Inside a flat heater box, eight quartz cassettes lie side by side on two of these.

- Box: stainless floor, end plates 2,472 mm apart inside.
- Cassette undersides must be 150 mm above the floor, which leaves room for wiring below.
- Each cassette weighs 14 kg and rests half on each bearer. They stand at 302 mm pitch, centred in the box.
- One M6 screw per cassette enters the bearer, on a line 800 mm from the box's middle.
- At one side the cassette has a slot, reaching from 780 to 806 mm from the middle, and slides there as it heats. The bearer must back all of it.
- The box runs hot for whole shifts, and half of the boxes hang upside down.
- 48 pieces a year.

Long service in heat rules out paint and zinc, and a bearer that grows like its stainless box will not buckle it. So this is 304 tube, sawn to 2,472 mm and welded in between floor and end plates.

The section is 60 x 150 x 3 mm, stood on edge, so the stock height itself sets the 150 mm. Its 60 mm width, with 6 mm corners, gives a flat from 776 to 824 mm, which backs the whole slot.

Eight cassettes put 56 kg on it. With 24 kg of its own that is 0.78 kN over 2,472 mm: about 6 MPa at the screw holes and 0.2 mm of sag, even without help from the floor.

A 3 mm wall is too thin to tap for M6. So it has eight holes of 9 mm on the centre line, at 302 mm pitch, for rivet nuts, which hold equally well upside down.

Without these eight holes no cassette could be screwed to the tube, and those in a hanging box would fall. They are drilled before it is welded in, through the 60 mm wall that faces the cassettes, at 151, 453, 755 and 1,057 mm to each side of the tube's middle.

CAD program (CadQuery, mm):

```python
"""Cassette bearer. Drawn about the tube's own middle: its length runs along Z, the box's floor lies at Y = -75 and the cassettes at Y = 75."""

import cadquery as cq

HEATER_BOX = (2480, 1900, 230)
BOX_END_T = 4

BOX_INSIDE = HEATER_BOX[0] - 2 * BOX_END_T
BEARER = (60, 150, 3, 6)
CASSETTE_PITCH, CASSETTES = 302, 8
NUT_HOLE = 9  # for an M6 rivet nut
length = BOX_INSIDE

width, height, wall, radius = BEARER
inside = (
    cq.Workplane("XY")
    .box(width - 2 * wall, height - 2 * wall, length)
    .edges("|Z")
    .fillet(radius - wall)
)
tube = cq.Workplane("XY").box(width, height, length).edges("|Z").fillet(radius).cut(inside)

# only through the wall that faces the cassettes
holes = (
    cq.Workplane("XZ", origin=(0, height / 2, 0))
    .pushPoints([(0, CASSETTE_PITCH * (k - (CASSETTES - 1) / 2)) for k in range(CASSETTES)])
    .circle(NUT_HOLE / 2)
    .extrude(8)
)

result = tube.cut(holes)
```
